At the rear end of a motor spindle, a ring has to show a speed sensor how fast the shaft turns. It also passes the locknut's clamping force to the rear bearing.

Heights from the bearing's face:
- Shaft journal 20.002 mm. Bearing inner ring: bore 20, shoulder 26 mm. The nut's face is at 18 mm.
- Sensor: inductive, 5 mm in diameter, radial, axis at 15.5 mm, tip 18.5 mm from the shaft's axis; it switches at about 0.8 mm and follows up to 5 kHz.
- Two pulses a turn are wanted.
- The bearing's outer ring ends level with its face. Its holder, which slides lengthwise but doesn't turn, has a 42 mm bore and ends at 10 mm; from 11 mm up, a fixed guard has a 38 mm bore.
- 25,000 rpm, so no unbalance.
- 300 a year.

The ring is spacer and signal wheel in one. An inductive sensor sees steel well, so I turn the ring from C45 and blacken it. Bore and faces are ground: out-of-parallel faces would bend the shaft when the nut is tightened.

It is 18 mm long. The first 13 mm is a sleeve of 26 mm, which presses only on the bearing's inner ring and stays clear of the parts round it that don't turn. The last 5 mm is a 36 mm flange, centred on the sensor and as wide as its face, with a 0.5 mm gap.

Two opposite flats, 30 mm across, open that gap to 3.5 mm, twice a turn. At 25,000 rpm this gives 833 Hz, well below 5 kHz. As the flats are equal and opposed, they leave the ring balanced. The bore is 20.01 mm, 0.008 mm over the journal: it slides on by hand but runs true.

The model, in CadQuery:

```python
"""Target ring."""

import cadquery as cq

REAR_ID = 20
REAR_INNER = 26
CLOSE = 0.008
JOURNAL_FIT = 0.002  # over the bore that is marked on each bearing
REAR_JOURNAL = REAR_ID + JOURNAL_FIT
TARGET_D, TARGET_FLATS, TARGET_L, TARGET_T = 36, 30, 18, 5

TARGET_BORE = REAR_JOURNAL + CLOSE

result = (
    cq.Workplane("XY")
    .circle(REAR_INNER / 2)
    .extrude(TARGET_L)
    .union(
        cq.Workplane("XY", origin=(0, 0, TARGET_L - TARGET_T))
        .circle(TARGET_D / 2)
        .extrude(TARGET_T)
    )
    .cut(cq.Workplane("XY").circle(TARGET_BORE / 2).extrude(TARGET_L))
    .intersect(cq.Workplane("XY").box(2 * TARGET_D, TARGET_FLATS, 2 * TARGET_L))  # two pulses a turn
)
```
